A shallow box on the front of a field robot carries an obstacle sensor of 0.35 kg. Its top, front and two ends exist already, in 2 mm aluminium 5052. What is missing is the underside, which must also hold the box's lower edge to the body.

Use the body's front face as x = 0 and the lower row of fixing points as z = 0. Two M5 threads lie there, at y = ±500 from the middle.

The front wall's lower edge is at z = 132.2, from x = 223 inside to x = 225 outside. The ends' lower edges run straight from its inner corner back to x = 2, z = 18.3. Between the ends there is a width of 1,176.

Leaves brush along it and hoses wash it from below. The finished box comes off as one unit for service. Make 20 a year.

The ends already set the slope, so what remains is how to join the sheet and where the screws go. I use the same 2 mm aluminium 5052 as the rest of the box, because it then welds to the front and ends without mixing alloys.

The floor is 1,176 wide and rises forward at 27°. At its rear edge I fold a flange down flat against the body, 26 high, with an inside bend radius of 3. Two 5.5 holes at y = ±500 take the screws. They lie 10 above the flange's lower edge and 16 below the bend line, so a 9.5 screw head sits on flat metal and a driver reaches it from the front.

At the front, the floor's inner edge meets that of the front wall, which leaves an open corner for the weld. The part is laser cut, folded once and coated with the finished box.

CAD program (FreeCAD, mm):

```python
"""Nose floor. Here the body's front face is x = 825 and the lower row of fixing points z = 1319; the brief counts both from 0."""

import math
import FreeCAD as App
import Part
from FreeCAD import Vector

X, Y = Vector(1, 0, 0), Vector(0, 1, 0)
SIDES = (-1, 1)
CLEAR = {3: 3.4, 4: 4.5, 5: 5.5, 6: 6.6, 8: 9, 10: 11, 12: 13.5, 16: 17.5}  # clearance holes
SKIN = 2  # all covers
BEND = 1.5
FRAME_END = 823
BODY_END = FRAME_END + SKIN
NOSE_X, NOSE_Y, NOSE_Z, NOSE_SCREW_Z, NOSE_FLANGE = 1050, 590, (1535, 1450, 1335), (1549, 1319), 26
LINK_Y = 500


def make_nose_floor():
    edge = -(NOSE_Y - SKIN)
    front = Vector(NOSE_X, edge, NOSE_Z[1])
    corner = Vector(BODY_END + SKIN, edge, NOSE_Z[2])
    way = (front - corner).normalize()
    out = Vector(-way.z, 0, way.x) * -1  # the floor's outer face looks down and forward
    angle = out.getAngle(X)
    radius = BEND * SKIN

    # the bend lies in front of the flange and below the floor
    center = corner + Vector(radius, 0, -radius * math.tan(angle / 2))
    middle = (X + out).normalize()
    outer = [center - n * radius for n in (X, middle, out)]
    inner = [center - n * (radius + SKIN) for n in (X, middle, out)]

    # corner seam with the nose's front, whose inner edges meet
    end = front - way * (SKIN * math.tan(angle / 2))
    end_inner = end - out * SKIN
    foot = corner - Vector(0, 0, NOSE_FLANGE)
    foot_inner = foot - X * SKIN

    profile = Part.Wire([
        Part.LineSegment(foot, outer[0]).toShape(),
        Part.Arc(*outer).toShape(),
        Part.LineSegment(outer[2], end).toShape(),
        Part.LineSegment(end, end_inner).toShape(),
        Part.LineSegment(end_inner, inner[2]).toShape(),
        Part.Arc(*reversed(inner)).toShape(),
        Part.LineSegment(inner[0], foot_inner).toShape(),
        Part.LineSegment(foot_inner, foot).toShape(),
    ])
    floor = Part.Face(profile).extrude(Y * (2 * (NOSE_Y - SKIN)))

    holes = [Part.makeCylinder(CLEAR[5] / 2, 4 * SKIN, Vector(BODY_END - SKIN, side * LINK_Y, NOSE_SCREW_Z[1]), X)
             for side in SIDES]
    return floor.cut(holes)


result = make_nose_floor()
Part.show(result)
```
